- Carries one end of a 12 kg belt unit on a cross beam, ties the unit's two side plates together, and lets the unit lift straight up.
- Datum: the unit's middle and the beam's top face.
- Side plates: 6 mm thick, inner faces at ±84 mm. An M6 screw comes through each, 22 mm above the beam. The right plate is cut away up to 8.5 mm above the beam.
- Beam: an 8 mm dowel stands 10 mm high at −50 mm. An M6 thread lies at +99 mm and is reached only from above.
- The next unit begins at +110 mm; keep 4 mm clear of it. A 12 mm square post stands beside the part, 20 mm from middle to middle.
- Load: at worst 420 N down, and 206 N sideways from an accelerating parcel.
- Indoors, in cardboard dust. 1,440 a year.

The only screw that a fitter can reach lies outside the right side plate, so the foot has to pass under that plate. It is a 20 × 30 mm aluminium bar, sawn to 190 mm, with an 8 mm high toe milled on its right end. The toe clears the 8.5 mm cut-out and stops at +106 mm, 4 mm short of the next unit. Its 6.6 mm hole takes the hold-down screw.

The 20 mm width leaves 4 mm to the post. Both ends of the full-height part are tapped M6 at 22 mm, so the bar also spaces the side plates.

The dowel hole is 8.5 mm, and opens below to a 14 mm funnel. A unit lowered by hand finds its dowel even when it is a few millimetres off. The dowel takes the sideways force, and the toe screw keeps the foot down. The toe lies flat on the beam, so its screw doesn't bend it.

CAD program (CadQuery, mm):

```python
"""Module foot. Along x, on z = 0."""

import cadquery as cq

CLEAR = {3: 3.4, 4: 4.5, 5: 5.5, 6: 6.6, 8: 9, 12: 13.5}  # ISO 273 clearance holes
PITCH = {3: 0.5, 4: 0.7, 5: 0.8, 6: 1, 8: 1.25, 12: 1.75, 16: 2}  # ISO 261 coarse threads
LANE = 200
INNER, SIDE_T = 168, 6  # room between the side plates and their thickness
SPACER = 20  # width of the bar
DOWEL_X = -50
DOWEL_MOUTH = 14
MODULE_FOOT_H, FOOT_SCREW_Z, TOE_H, TOE_X = 30, 22, 8, 99  # the toe reaches out under the right side plate and is screwed down from above
DOWEL_D = 8
JOURNAL_END = LANE - INNER / 2 - SIDE_T - 4  # shafts, pulleys and toes stay 4 clear of the next module


def tap_hole(d, depth):
    """A blind thread below z = 0; its tap drill goes three pitches deeper."""
    r, deep = round(d - PITCH[d] + 0.01, 1) / 2, depth + 3 * PITCH[d]
    return (
        cq.Workplane("XZ")
        .polyline([(0, 0), (d / 2, 0), (d / 2, -depth), (r, -depth), (r, -deep), (0, -deep - 0.6 * r)])
        .close()
        .revolve(360, (0, 0), (0, 1))
    )


def bar_ends(z=0):
    """The threads by which a bar along x is screwed between the side plates."""
    right = tap_hole(6, 13).rotate((0, 0, 0), (0, 1, 0), 90).translate((INNER / 2, 0, z))
    return right.mirror("YZ", union=True)


side = [(-INNER / 2, 0), (JOURNAL_END, 0), (JOURNAL_END, TOE_H), (INNER / 2, TOE_H), (INNER / 2, MODULE_FOOT_H), (-INNER / 2, MODULE_FOOT_H)]
result = (
    cq.Workplane("XZ")
    .polyline(side)
    .close()
    .extrude(SPACER / 2, both=True)
    .cut(bar_ends(FOOT_SCREW_Z))
    .faces("<Z")
    .workplane(origin=(TOE_X, 0, 0))
    .hole(CLEAR[6])
    .faces("<Z")
    .workplane(origin=(DOWEL_X, 0, 0))
    .cskHole(DOWEL_D + 0.5, DOWEL_MOUTH, 90)
)
```
